At the little finger's tip of an air-driven glove, this part holds a bellows down on a sewn shoe and stops it from pushing out. From the bellows' axis and the middle of its last neck (9 mm across, 6.5 mm long), a closed knob 11.6 mm across reaches from 3.25 to 5.35 mm outward and pushes with up to 14 N. The shoe's top is 5 mm below the axis and runs to 6.75 mm outward, with a groove 9 mm wide from 3.25 to 5.45 mm outward that clears the knob's underside. It has two slots, 6.7 mm long, with outer walls 5.7 mm either side of the middle, flared to 6.2 mm at the top, and a floor 9.8 mm down. In each slot a ledge 3.2 mm long faces down at 8.4 mm below the axis, and the saddle between the slots is 7.8 mm wide. The cap goes on by hand from above, without tools. 30,000 are needed a year.

The cap is a hood, 14 mm wide and 10 mm long, round above the axis and shut at its outer end. The end wall is 1.3 mm thick and backs the knob, which sits in a groove of its own behind the 9 mm seat for the neck. The hood's rim lies on the shoe's toe.

Two legs about 1.1 mm thick go down into the slots. Each carries a 0.5 mm catch with a sloping underside, so a push from above snaps it home. The slot wall bends a leg inward by 0.4 mm over a free length of 3.5 mm: 1.5 x 1.1 x 0.4 / 3.45² = 5.5% strain. Acetal stands that for a snap made once or twice, which a brittle plastic would not, but only at a rounded root. The strain pulls where each leg's outer face meets the hood's rim, and a sharp corner there would start a crack. So that corner has a 0.5 mm radius. It ends 6.1 mm from the middle, within the slot's 6.2 mm flare. Half-way up, it thickens the leg by only 0.07 mm, so the leg still bends from near the rim and the sum holds.

The part is injection-moulded. One slide between the legs forms both the seat and the groove. The nose is rounded by 0.6 mm, as it is the fingertip's most exposed edge.

CAD program (build123d, mm):

```python
"""Small tip cap. Its origin lies on the bellows' axis, at the middle of the last neck; Z points outward, and +Y down to the shoe."""

import math
from build123d import *

DRAFT = 1
TAPER = math.tan(math.radians(DRAFT))
LARGE = (8.5, 5.5, 2.6, 0.8, 0.4)
LAND_R = 4.5
KNOB_R = 5.8
LIFT = 11  # of the bellows' axis above the cloth
COLLAR_R = LARGE[0]
SMALL_COLLAR_R = 7
COLLAR_L = 6.5
CAP_L = 10
FOOT_H = 6
LEG_X = 5.6
LEG_PLAY = 0.1
CATCH_Y = 8.4
CATCH = 0.5
CATCH_L = 3
ROOT_R = 0.5  # where a leg's outer face meets the hood's rim
SOLE_T = 1.2
CAP_WALL = 1.3
LEG_END = LIFT - SOLE_T - 2 * LEG_PLAY
FOOT_TOP = LIFT - FOOT_H
GROOVE_END = CAP_L - COLLAR_L / 2 - CAP_WALL


def arch(radius):
    """Round above the axis, and opening a little toward the cloth."""
    with BuildSketch() as outline:
        Circle(radius)
        Polygon((-radius, 0), (radius, 0), (radius + 2 * LIFT * TAPER * 0.6, 2 * LIFT), (-radius - 2 * LIFT * TAPER * 0.6, 2 * LIFT), align=None)
    return outline.sketch


def hood(radius, depth, length):
    """Round above the axis, with sides that run straight down to that depth, drafted both ways from the neck's middle."""
    with BuildPart() as blank:
        for z in (-COLLAR_L / 2, 0, length - COLLAR_L / 2):
            inset = abs(z) * TAPER * 0.6
            with BuildSketch(Plane.XY.offset(z)):
                with BuildLine():
                    crown = CenterArc((0, 0), radius - inset, 180, 180)
                    Polyline(crown @ 1, (radius - inset, depth - inset), (inset - radius, depth - inset), crown @ 0)
                make_face()
        loft(ruled=True)
    return blank.part


def legs():
    """The solid blank of the two legs, with their catches."""
    with BuildPart() as blank:
        add(hood(LEG_X, LEG_END, COLLAR_L))
        with BuildSketch():
            Polygon((LEG_X - 0.5, CATCH_Y), (LEG_X + CATCH, CATCH_Y), (LEG_X + CATCH, CATCH_Y + 0.2), (LEG_X - 0.1, LEG_END - 0.05), (LEG_X - 0.5, LEG_END - 0.05), align=None)
            mirror(about=Plane.YZ)
        extrude(amount=CATCH_L / 2, both=True)
    return blank.part


def leg_roots():
    """Rounds the corner between each leg's outer face and the hood's rim, where the snap strains it; drafted with both."""
    x, y = LEG_X + ROOT_R, FOOT_TOP - LEG_PLAY / 2 + ROOT_R
    with BuildPart() as rounds:
        for z in (-COLLAR_L / 2, 0, COLLAR_L / 2):
            with BuildSketch(Plane.XY.offset(z)):
                with BuildLine():
                    hollow = CenterArc((x, y), ROOT_R + abs(z) * TAPER * 0.6, 180, 90)
                    Polyline(hollow @ 1, (x, y - 2 * ROOT_R), (x - 2 * ROOT_R, y - 2 * ROOT_R), (x - 2 * ROOT_R, y), hollow @ 0)
                make_face()
        loft(ruled=True)
        mirror(about=Plane.YZ)
    return rounds.part


def cap_core():
    """The seat of the last neck, and the groove for the knob behind it."""
    start, lean = COLLAR_L / 2, 3 * LIFT * TAPER * 0.6
    with BuildPart() as core:
        extrude(arch(KNOB_R + LEG_PLAY), amount=CAP_L)
        with BuildSketch(Plane.YZ):
            Polygon((-LIFT, start + lean * 2 / 3), (2 * LIFT, start - lean / 3), (2 * LIFT, GROOVE_END + lean * 2 / 3), (-LIFT, GROOVE_END - lean / 3), align=None)
        extrude(amount=COLLAR_R, both=True, mode=Mode.INTERSECT)
        extrude(arch(LAND_R), amount=COLLAR_L / 2 + lean, both=True)
    return core.part


radius = SMALL_COLLAR_R

with BuildPart() as body:
    add(hood(radius, FOOT_TOP - LEG_PLAY / 2, CAP_L))
    fillet(faces().sort_by(Axis.Z)[-1].edges().filter_by(lambda edge: edge.center().Y < FOOT_TOP - 1), 0.6)
    add(legs())
    add(leg_roots())
    add(cap_core(), mode=Mode.SUBTRACT)

result = body.part
```
